Inside the base joint of a robot arm, a hollow shaft joins a frameless motor to a strain wave gear, at up to 5,300 rpm and 2 N m, while a slowly turning cable tube of 24.7 mm diameter runs through its middle. From the gear's input face, the wave generator reaches 22.8 mm forward with a 36 mm bore and a flat 17.02 mm from the axis. Behind the face follow a magnet ring of 36.04 mm bore from 6 to 40 mm, a 35 x 47 x 7 ball bearing from 48, a brake disc of 34.04 mm bore with a flat 16.57 mm from the axis between 58 and 79, and a round encoder disc of the same bore up to 88. A spring behind the bearing pushes the whole rotor against the wave generator; 40 joints are built a year.

The cable tube decides the inside: a 27 mm bore leaves 1.15 mm all round it. The neighbours' bores decide most of the outside, and what remains is ample. At 2 N m the 34 mm tail sees about 0.4 MPa of shear.

The diameters fall toward the rear, so magnets, bearing and discs all slide on from that end. A 39 mm collar, 6 mm wide, takes the spring's push against the wave generator and also stops the magnets. The journal is 35.01 mm for a light press fit, and a 0.5 mm step locates the bearing's inner ring. Behind it the tail drops to 34 mm, so the ring passes freely.

Flats on nose and tail carry the torque without keys, which would cut deep into so thin a wall. I turn the shaft from C45 tube, mill the nose's flat, and grind the nose, the journal and the tail's flat.

CAD program (FreeCAD, mm):

```python
"""J1 rotor shaft. Slides into the wave generator, which it drives by a flat; carries magnets, rear bearing and encoder disc, and the brake disc on
another flat."""

import FreeCAD as App
import Part
from FreeCAD import Vector


class J1_GEAR:
    length = 36
    out_bolts = (6, 56, 8)
    hub = 36


class J1_DRIVE:
    gear = J1_GEAR
    stator = (80, 52, 6, 40)
    floor = 48
    rear = 58
    bearing = (35, 47, 7)
    brake = (78, 22)
    encoder = 10
    way = 27
    journal = 35.01


NOSE_FLAT = 1
NOSE_PLAY = 0.02
TAIL_FLAT = 0.45


def block(x0, x1, y0, y1, z0, z1):
    return Part.makeBox(x1 - x0, y1 - y0, z1 - z0, Vector(x0, y0, z0))


def turned(*profile):
    """Revolves a half section given as (diameter, level)."""
    points = [Vector(d / 2, 0, z) for d, z in profile]
    section = Part.Face(Part.makePolygon(points + points[:1]))
    return section.revolve(Vector(0, 0, 0), Vector(0, 0, 1), 360)


def gear_room(g):
    """The height of the wave generator's room inside the flexspline."""
    return g.length - min(2.2 * g.out_bolts[0], 0.42 * g.length)


def tail_d(v):
    return v.bearing[0] - 1


def rotor_end(v):
    return -v.rear - v.brake[1] - v.encoder + 1.5


def rotor_section(v, stock=0):
    """stock: what the lathe leaves on the two ground diameters."""
    hub, top, tail, end, seat = v.gear.hub, gear_room(v.gear) - 3, tail_d(v), rotor_end(v), -v.floor - v.bearing[2]
    nose, journal = hub - NOSE_PLAY + stock, v.journal + stock
    return [(v.way, top), (hub - 1, top), (nose, top - 0.5), (nose, 0), (hub + 3, 0), (hub + 3, -v.stator[2]), (hub, -v.stator[2]),
            (hub, -v.floor), (journal, -v.floor), (journal, seat + 0.5), (tail, seat), (tail, end + 0.5), (tail - 1, end), (v.way, end)]


v = J1_DRIVE

p = turned(*rotor_section(v))
p = p.cut(block(v.gear.hub / 2 - NOSE_FLAT, 30, -30, 30, 0, v.gear.length))
p = p.cut(block(tail_d(v) / 2 - TAIL_FLAT, 30, -30, 30, rotor_end(v), -v.rear))

result = p.removeSplitter()
Part.show(result)
```
